- Half of a clamp that grips four motor cables under a robot's turning turret, so that the twist above does not reach their plugs.
- Two halves close on each other.
- Datum: the plane through the cables' centres, midway between the outer cables.
- Cables, side by side: 10 mm thick at ±16 mm, 6 mm thick at ±4.5 mm.
- The turret's flat underside is 25 mm above that plane. It has two M5 threads in line with the row, at ±27 mm.
- The turret swivels ±180 degrees at up to 210 degrees/s.
- The cables must not be cut or kinked where they leave the clamp.
- Dusty air, some grease.
- 120 a year.

Both halves are the same piece, so one shape serves above and below the cables. Each is a block 68 × 20 mm and 25 mm high, which sets the cables at the required distance from the turret.

The half-round grooves are 0.5 mm smaller in diameter than their cables, to grip them. Over the last 3 mm at each end they flare to 1 mm over the cable's size, so no sharp edge bears on the sheath.

Between their flares the grooves leave 3.5 mm of material between the two thin cables and 4 mm beside the thick ones. The 5.5 mm screw holes stand 3.5 mm clear of the outer grooves. Two long screws pass through both halves into the turret.

PA12 printed from powder forms the flared grooves without a mould, which 120 pieces a year would not repay.

The model, in build123d:

```python
"""Lead jaw."""

from typing import NamedTuple
from build123d import *

WAYS = {"+X": (1, 0, 0), "-X": (-1, 0, 0), "+Y": (0, 1, 0), "-Y": (0, -1, 0), "+Z": (0, 0, 1), "-Z": (0, 0, -1)}


def toward(way, x=0, y=0, z=0):
    """The plane through x, y, z that looks this way."""
    return Plane((x, y, z), x_dir=(0, 1, 0) if way[1] == "X" else (1, 0, 0), z_dir=WAYS[way])


def corners(u, v):
    return [(-u, -v), (u, -v), (u, v), (-u, v)]


class Bolts(NamedTuple):
    """A set of screws. Their heads bear on the plane, and they pass through `grip` before the thread takes them."""
    plane: Plane
    points: list
    d: int
    length: int
    grip: float
    kind: str = "ISO4762"

    def moved(self, place):
        return self._replace(plane=Plane(place * self.plane.location))

    def places(self, depth=0):
        return [self.plane.location * Pos(u, v, -depth) for u, v in self.points]


SCREW = {3: (0.5, 2.5, 3.4, 6.5, 5.5, 2.5), 4: (0.7, 3.3, 4.5, 8.5, 7, 3), 5: (0.8, 4.2, 5.5, 10.5, 8.5, 4), 6: (1, 5, 6.6, 11.5, 10, 5), 8: (1.25, 6.8, 9, 15, 13, 6),
         10: (1.5, 8.5, 11, 18, 16, 8), 12: (1.75, 10.2, 13.5, 21, 18, 10), 16: (2, 14, 17.5, 30, 24, 14), 20: (2.5, 17.5, 22, 40, 30, 17)}


class Clamp(NamedTuple):
    """Two like jaws that close on the plane. Cables run along its y, each lane (x, diameter); a wall may lie under the heads of the two screws."""
    plane: Plane
    size: tuple
    lanes: list
    screws: int
    length: int
    wall: int = 0

    @property
    def bolts(self):
        height = self.size[2]
        return Bolts(self.plane.offset(height + self.wall), [(-self.screws, 0), (self.screws, 0)], 5, self.length, 2 * height + self.wall)

    def lane(self, k, along):
        return tuple(self.plane.from_local_coords((self.lanes[k][0], along)))


POWER_LEAD = 10
SIGNAL_LEAD = 6
SQUEEZE = 0.5
TURRET_FLOOR = -263
LEAD_CLAMP = Clamp(Plane((-110, 0, TURRET_FLOOR - 25), x_dir=(0, 1, 0), z_dir=(0, 0, -1)), (68, 20, 25), [(16, POWER_LEAD), (-16, POWER_LEAD), (4.5, SIGNAL_LEAD), (-4.5, SIGNAL_LEAD)], 27, 60)


def spin(plane, profile, mode=Mode.ADD):
    """Revolves a profile of (diameter, height) about the plane's z."""
    points = [plane.from_local_coords((d / 2, 0, h)) for d, h in profile]
    revolve(Face(Wire.make_polygon(points)), Axis(plane.origin, plane.z_dir), mode=mode)


def solid_of(profile):
    return [(0, profile[0][1]), *profile, (0, profile[-1][1])]


def outline(plane, points, radius=0):
    with BuildSketch() as sketch:
        Polygon(*(points if sum(a[0] * b[1] - a[1] * b[0] for a, b in zip(points, points[1:] + points[:1])) > 0 else points[::-1]), align=None)
        if radius:
            fillet(sketch.vertices(), radius)
    return plane * sketch.sketch


def oblong(plane, width, height, radius, u=0, v=0):
    return outline(plane, [(u + a, v + b) for a, b in corners(width / 2, height / 2)], radius)


def pierce(plane, points, d, depth, above=0):
    add([Solid.make_cylinder(d / 2, depth + above, Plane(plane.location * Pos(u, v, -depth))) for u, v in points], mode=Mode.SUBTRACT)


clamp = LEAD_CLAMP

length, width, height = clamp.size
with BuildPart() as half:
    extrude(oblong(Plane.XY, length, width, 3), height)
    for x, d in clamp.lanes:
        spin(toward("+Y", x), solid_of([(d + 1, -width / 2), (d - SQUEEZE, 3 - width / 2), (d - SQUEEZE, width / 2 - 3), (d + 1, width / 2)]), Mode.SUBTRACT)
    pierce(Plane.XY.offset(height), clamp.bolts.points, SCREW[clamp.bolts.d][2], height)

result = half.part
```
